Each end of a 200 A class R fuse in a 600 V busway plug-in unit is gripped by its blade, 28.6 mm high and 4.8 thick, and the fuse is changed by hand with 150 N at most, so 75 N an end. The clip sits on a copper bar: from the bar's M6 thread, along the blade, the fuse ends 8.5 mm one way, and the other way come a 4 mm pin at 9 mm, a 3.1 mm hole at 17 mm and the fuse's body at 35.7 mm. At the line end there is no pin and the blade's lower edge sits 6.4 mm above the bar; at the load end it sits at 16.5 mm, its notch over the pin, which is 34 mm tall and must stop an unnotched blade before the clip grips it; a steel wire bow will back the grip, the air reaches 40 °C, and one pattern for both ends makes 6,000 a year.

Six thousand identical clips a year justify a press tool. The clip is stamped from 1.5 mm CuCr1Zr, a copper alloy that stays springy when warm, and silver plated. Two leaves 30 mm wide give 2 x 30 x 1.5 = 90 mm², so 200 A runs at 2.2 A/mm².

The leaves grip between about 17 and 28 mm above the bar. Both blade heights cover that band, so one clip serves both ends. The mouth flares to about 10 mm to guide the blade and ends near 32 mm, below the pin's tip: an unnotched blade lands on the pin first.

Below the grip the leaves stand 15 mm apart inside, which leaves room for the head of the M6 screw. The foot has a 6.4 mm hole for that screw and a 4.2 mm hole for the pin, unused at the line end. A half-sheared peg, 3 mm across and 0.9 high, drops into the bar's hole and keeps the clip from turning.

The part in FreeCAD (millimetres):

```python
"""Fuse clip. x runs along the blade toward the fuse's body, from the middle of the clip; the bar's M6 thread is at x = -6.5. The bar's top is z = 0."""

import FreeCAD as App
import Part
from FreeCAD import Vector

SHEET = 1.5
PLAY = 0.2
BLADE_T = 4.8
REJECT_X = 2.5
REJECT_D = 4
JAW_H = 32
CLIP_W = 30
CLIP_SCREW = -6.5
PEG_D = 3
PEG_H = 0.9
CLIP_PEG = 10.5


def strip(t, *points):
    """Section of a strip along its centre line, bent at an inside radius of t."""
    points = [Vector(0, y, z) for y, z in points]
    normal = Vector(1, 0, 0)
    first = normal.cross((points[1] - points[0]).normalize()) * (t / 2)
    last = normal.cross((points[-1] - points[-2]).normalize()) * (t / 2)
    edges = [
        Part.LineSegment(points[0] - first, points[0] + first).toShape(),
        Part.LineSegment(points[-1] - last, points[-1] + last).toShape(),
    ]
    for side in (1, -1):
        start = points[0] + first * side
        for before, corner, after in zip(points, points[1:], points[2:]):
            u = (corner - before).normalize()
            v = (after - corner).normalize()
            # both faces of the strip bend about the same centre
            centre = corner + (v - u).normalize() * (3 * t / (u + v).Length)
            r = t if u.cross(v).x * side > 0 else 2 * t
            a = centre + (u * u.dot(v) - v).normalize() * r
            middle = centre + (u - v).normalize() * r
            b = centre + (u - v * u.dot(v)).normalize() * r
            edges.append(Part.LineSegment(start, a).toShape())
            edges.append(Part.Arc(a, middle, b).toShape())
            start = b
        edges.append(Part.LineSegment(start, points[-1] + last * side).toShape())
    return Part.Face(Part.Wire(Part.sortEdges(edges)[0]))


def contact(grips, height, width, pegs, *bores):
    """Two leaves that close on a blade, with a flared mouth. Half-sheared pegs keep the foot from turning."""
    leg, neck = 8.25, (grips + SHEET) / 2
    half = [(leg, SHEET / 2), (leg, height - 15 - leg + neck), (neck, height - 15), (neck, height - 4), (neck + 2.5, height)]
    section = strip(SHEET, *[(-y, z) for y, z in half[::-1]], *half)
    p = section.translated(Vector(-width / 2, 0, 0)).extrude(Vector(width, 0, 0))
    for d, x in bores:
        p = p.cut(Part.makeCylinder(d / 2, SHEET, Vector(x, 0, 0)))
    for x in pegs:
        p = p.fuse(Part.makeCylinder(PEG_D / 2, PEG_H, Vector(x, 0, -PEG_H)))
        p = p.cut(Part.makeCylinder(PEG_D / 2, PEG_H, Vector(x, 0, SHEET - PEG_H)))
    return p.removeSplitter()


result = contact(BLADE_T, JAW_H, CLIP_W, [CLIP_PEG], (6.4, CLIP_SCREW), (REJECT_D + PLAY, REJECT_X))
Part.show(result)
```
